An epoxy post that carries a 12 kV busbar is held to its earthed frame mainly by one M16 bolt, and this part is the bolt's anchor in the post's foot. It lies on the axis, flush with the foot, has M16 x 2 thread 24 mm deep and must stand 60 N·m, 18.8 kN of preload and the 15 kN that a 4 kN side force on the bar puts on the bolt, with mean shear in the surrounding cast resin under 10 MPa. From the foot's centre, Ø12 bushes stand at ±23 mm, 28 mm deep, and live metal begins 108 mm up; 3.5 mm and 55 mm of resin must remain to them. The yearly need is 30,000, and smooth buried surfaces matter for partial discharge.

Preload exceeds the 15 kN from the side force, so 18.8 kN sizes the anchor; any extra pull as the foot starts to tip is to be tested. A plain Ø25 bush, turned from free-cutting brass bar of that size, leaves 4.5 mm of resin to the side bushes.

At 38 mm long it has 33 mm of straight side: 18.8 kN / (π × 25 × 33 mm) = 7.2 MPa in the resin. It also leaves 70 mm to live metal. The hole's drill point ends at 32.5 mm, with over 5 mm of brass behind it to keep resin out.

Two ring grooves at 21 and 29 mm hold against pull-out. The first lies over the thread, so the grooves are only 1.5 mm deep. That leaves a 3 mm wall, which carries 18.8 kN / 179 mm² = 105 MPa. Between the mouth and the first groove runs a knurl, drawn plain, that takes the 60 N·m. The buried end is rounded to 5 mm and the lips to 1 mm, against discharge.

CAD program (build123d, mm):

```python
"""Base insert."""

from math import radians, tan
from typing import NamedTuple
from build123d import *

THREAD_DEPTH = 1.5  # diameters
TAP_ROOM = 3  # pitches of drilled hole under the thread
DRILL_POINT = 140
MOUTH_CHAMFER = 0.2
GROOVE_D, GROOVE_EDGE_R = 4, 1  # open, round anchor grooves that the resin fills without voids
NECK = 4  # the plain length behind the mouth


class Insert(NamedTuple):
    """A blind, knurled bush with an ISO metric thread; its mouth is at z = 0 and its buried end below."""
    thread: float
    pitch: float
    mouth_d: float
    d: float  # the stock bar
    length: float
    end_r: float  # rounds the buried end against partial discharge
    grooves: tuple  # from the mouth to each ring groove that anchors it
    groove_depth: float

    @property
    def thread_depth(self):
        return THREAD_DEPTH * self.thread

    @property
    def drill_d(self):
        return self.thread - self.pitch

    @property
    def drill_depth(self):
        return self.thread_depth + TAP_ROOM * self.pitch

    @property
    def point_depth(self):
        return self.drill_depth + self.drill_d / 2 / tan(radians(DRILL_POINT / 2))


BASE = Insert(thread=16, pitch=2, mouth_d=25,  # M16 frame bolt, 60 Nm at most
              d=25, length=38, end_r=5, grooves=(21, 29), groove_depth=1.5)


def insert_blank(size):
    """The outside of an insert, which is also the room that it takes in the resin."""
    # The knurl, between the neck and the first groove, is drawn plain
    with BuildPart() as blank:
        with BuildSketch(Plane.XZ) as half:
            Rectangle(size.d / 2, size.length, align=(Align.MIN, Align.MAX))
            fillet(half.vertices().group_by(Axis.Y)[0].sort_by(Axis.X)[-1], size.end_r)
            with Locations([((size.d + GROOVE_D) / 2 - size.groove_depth, -z) for z in size.grooves]):
                Circle(GROOVE_D / 2, mode=Mode.SUBTRACT)
            # A narrower mouth leaves a buried shoulder
            if size.mouth_d < size.d:
                with Locations(((size.mouth_d + GROOVE_D) / 2, 0)):
                    SlotCenterToCenter(2 * NECK, GROOVE_D, rotation=90, mode=Mode.SUBTRACT)
            lips = half.vertices().group_by(Axis.X)[-1].filter_by_position(Axis.Y, -size.length, -NECK)
            fillet(lips.sort_by(Axis.Y)[1:], GROOVE_EDGE_R)
        revolve(axis=Axis.Z)
    return blank.part


size = BASE

with BuildPart() as insert:
    add(insert_blank(size))
    with BuildSketch(Plane.XZ):
        Polygon((0, 0), (0, -size.point_depth), (size.drill_d / 2, -size.drill_depth), (size.drill_d / 2, 0), align=None)
    revolve(axis=Axis.Z, mode=Mode.SUBTRACT)
    CounterSinkHole(size.thread / 2, size.thread / 2 + MOUTH_CHAMFER, size.thread_depth, counter_sink_angle=90)

result = insert.part
```
